This piece ends a robot's forearm and carries its wrist. Its datum is the end face of the forearm tube, 80 mm outside and 74 mm inside for 19 mm of depth, with four countersunk M3 screws 9 mm in from that face. The wrist's collar, 62 mm in bore and 11 mm deep, has its floor 79 mm beyond the datum and six radial M3 screws 5.5 mm before that floor; the wrist's body is 76 mm across. A wiring harness runs through the middle, and an M8 × 1 Ethernet socket with 17 mm of thread must be reachable from outside. The joints on either side load it with 54 N m at most, in twist or in bending; the yearly need is 100.

Every interface is round and on one axis, so the piece is turned from 6061, drilled and anodised.

A 73.95 mm spigot, 18 mm long with a 5 mm wall, goes into the tube and takes its four M3 screws. Outside, the piece runs on at 80 mm for 15 mm and then tapers to 76 mm, so tube and wrist meet almost without a step. The inside is bored to 64 mm, for lightness and for the back of the socket.

At the wrist a spigot of 61.95 mm stands 14 mm out. The collar covers 11 mm of it, which leaves a 3 mm gap before the shoulder. Its bore is only 40 mm, so its 11 mm wall gives the six radial threads their depth; each screw has 54 / 0.031 / 6 = 290 N at the peak twist. Bending is harsher: the collar tips about its rim, and the screw farthest from it has 2 × 54 / (9 × 0.031) = 390 N. The M8 hole stands square to the taper, 45 mm from the tube, so the socket's flange doesn't tilt toward tube or wrist. Being flat on a round face, this 11 mm flange bears only along a line, with 0.4 to 0.5 mm of air at its sides, so the socket goes in with sealant on its thread.

CAD program (FreeCAD, mm):

```python
"""Forearm end; z = 0 on the end face of the forearm tube. Its wrist spigot has the size of those on the arm's small joints, so that the wrist's two housings can be alike."""

import math
import FreeCAD as App
import Part
from FreeCAD import Vector

FIT = 0.05  # play of a pilot, on the diameter, off the shaft
LEAD = 0.5  # lead-in chamfer
TURN_GAP = 0.5  # between faces that turn against each other
PITCH = {2: 0.4, 2.5: 0.45, 3: 0.5, 4: 0.7, 5: 0.8, 6: 1, 8: 1.25, 10: 1.5, 12: 1.75}
SUNK_HEAD = 2.24  # ISO 10642 head over its thread
BEARING_LIP = 2


class SMALL:
    """A joint size, with the stations of its parts along the axis."""
    od, retainer, band, count = 76, 5, 14, 6
    roller, retainer_m = (40, 65, 10), 2.5
    hub, radial_m, radial_screw, disc = 62, 3, 12, 2.5
    cup, spline_w, shield = 21, 6.5, 4
    stack, winding, winding_gap, ball = 14, 4, 1, (15, 24, 5)

    top = retainer + band
    spokes = count
    collar = retainer + math.ceil(retainer_m + TURN_GAP)
    radial_z = (collar + top) / 2
    cup_z = -roller[2] - disc
    spline_z = cup_z - cup
    shield_z = spline_z - spline_w
    motor_z = shield_z - shield
    stack_z = motor_z - 1 - winding
    stack_end = stack_z - stack
    floor = stack_end - winding - winding_gap
    abutment = floor - BEARING_LIP
    rear = abutment - ball[2]


class ELBOW:
    out_x = 126


FORE_SCREWS = 4
TUBE_WALL = 3
FOREARM_L = 688
CONE_L = 171
FORE_TUBE = 80
FORE_L = 195
FORE_SPIGOT = 18
SPIGOT_WALL = 5
WRIST_STUB = 41
WRIST_COLLAR = 74.5
NET_ANGLE = 90
NET_END_Z = 45
NET_M = 8
NET_L = 17


def half(*corners):
    """Half the section of a round piece, from corners (diameter, z). A third value chamfers the corner."""
    corner_points = [Vector(c[0] / 2, 0, c[1]) for c in corners]
    points = []
    for k, (corner, p) in enumerate(zip(corners, corner_points)):
        if len(corner) < 3:
            points.append(p)
            continue
        a = (corner_points[k - 1] - p).normalize()
        b = (corner_points[(k + 1) % len(corners)] - p).normalize()
        points += [p + a * corner[2], p + b * corner[2]]
    return Part.Face(Part.makePolygon(points + [points[0]]))


def radial_place(angle, r, z, tilt=90):
    """A place at an angle round the axis, its own z pointing outward."""
    turn = App.Placement(Vector(0, 0, 0), App.Rotation(Vector(0, 0, 1), angle))
    return turn * App.Placement(Vector(r, 0, z), App.Rotation(Vector(0, 1, 0), tilt))


def raised(place):
    return place * App.Placement(Vector(0, 0, 1), App.Rotation())


def spokes_of(od, count, z, m):
    """Places of countersunk screws round a barrel, with the rims of their heads just under its face."""
    r = math.sqrt(od**2 - (SUNK_HEAD * m) ** 2) / 2 - 0.05
    return [radial_place(360 * (k + 0.5) / count, r, z) for k in range(count)]


def drill(places, d, depth):
    hole = Part.makeCylinder(d / 2, depth, Vector(0, 0, -depth))
    return [hole.transformed(place.toMatrix()) for place in places]


def tap(places, m, engaged):
    """Blind threads for screws that go in so far."""
    return drill(places, m, engaged + 2 * PITCH[m]) + drill(places, m - PITCH[m], engaged + 4 * PITCH[m])


def radial_taps(s, d, z):
    """Threads round a spigot for the screws of a link's collar."""
    places = [radial_place(360 * (k + 0.5) / s.spokes, d / 2, z) for k in range(s.spokes)]
    return tap(places, s.radial_m, s.radial_screw - (WRIST_COLLAR - s.hub) / 2 + 0.5)


def through_spokes(od, count, z, m):
    return [raised(at) for at in spokes_of(od, count, z, m)]


def taper_port(wide, narrow, z):
    """A socket's place, square to a taper that runs between two corners (diameter, z)."""
    slope = (wide[0] - narrow[0]) / 2 / (narrow[1] - wide[1])
    return radial_place(NET_ANGLE, wide[0] / 2 - slope * (z - wide[1]), z, 90 - math.degrees(math.atan(slope)))


FORE_END_L = FOREARM_L - WRIST_STUB - (ELBOW.out_x + SMALL.top - SMALL.rear - FORE_SPIGOT + CONE_L + FORE_L)
END_TAPER = (FORE_TUBE, 15), (SMALL.od, FORE_END_L - SMALL.band, LEAD)
END_PORT = taper_port(*END_TAPER, NET_END_Z)

s, spigot = SMALL, FORE_TUBE - 2 * TUBE_WALL
bore, shoulder = spigot - 2 * SPIGOT_WALL, FORE_END_L - s.band
section = half((bore, -FORE_SPIGOT), (spigot - FIT, -FORE_SPIGOT, 1), (spigot - FIT, 0), (FORE_TUBE, 0), *END_TAPER, (s.hub - FIT, shoulder),
               (s.hub - FIT, FORE_END_L, 1), (40, FORE_END_L, 1), (40, shoulder - 5), (bore, shoulder - 5))
end = section.revolve(Vector(0, 0, 0), Vector(0, 0, 1), 360)

holes = drill(through_spokes(spigot, FORE_SCREWS, -FORE_SPIGOT / 2, 3), 3, 7)
holes += radial_taps(s, s.hub, FORE_END_L + s.radial_z - s.top)
holes += drill([raised(END_PORT)], NET_M, NET_L)
for hole in holes:
    end = end.cut(hole)

result = end
Part.show(result)
```
